- What it does: turns in the foot of a walking toy and carries two rubber rollers and a ratchet wheel, which must all turn together.
- Datum: the foot's centreline, both sides alike.
- Ratchet wheel: in the middle, 4 mm wide, 1.94 mm bore.
- Rollers: centred 14.3 mm out, 5 mm wide, 1.94 mm bore.
- Bearings: open slots 2.2 mm wide, 10 mm out. The foot bears down on the axle there through ribs 1.2 mm wide.
- The windows round the rollers end 17.7 mm out.
- Load: 9.3 N up on each roller when a child leans on the toy. If it is dragged back as well, 7.4 N forward on each roller and 22 N forward on the ratchet wheel. Up to about 260 rpm in short strokes.
- Floor dust, now and then a damp floor.
- Four in each toy, so 400,000 a year.

At 400,000 a year this should be the simplest pin that does the job: wire, cut off and pointed in a header, knurled between rolling dies, then nickel plated against damp floors.

The bores ask for 2 mm. The load hangs outside the ribs, 3.7 mm from rib face to roller centre, so the axle bends with 9.3 x 3.7 = 34 N·mm. Over 0.785 mm³ that is 44 MPa. Dragging also bends the middle with 79 N·mm (18.5 x 10 - 7.4 x 14.3), which makes about 110 MPa in all. Plain soft steel carries that easily. Hardening would buy nothing.

It is 34 mm long and so ends 0.2 mm outside the rollers, which grip it over their full width while its ends stay inside the windows. Both ends have a 0.3 mm chamfer to start the press fits.

The three seats are knurled, because a smooth pin would slip in rubber. The stretches 10 mm out stay smooth, as they run in the slots. There is no shoulder, so the wheels go on from either end.

The part in CadQuery (millimetres):

```python
"""Roller axle, with the middle of its length at the origin. The knurls on its three seats stand 0.12 mm over its diameter (2.12 mm across) and are drawn plain."""

import cadquery as cq

AXLE_D = 2
AXLE_L = 34

result = (
    cq.Workplane("XY")
    .circle(AXLE_D / 2)
    .extrude(AXLE_L / 2, both=True)
    .faces("|Z")
    .edges()
    .chamfer(0.3)
)
```
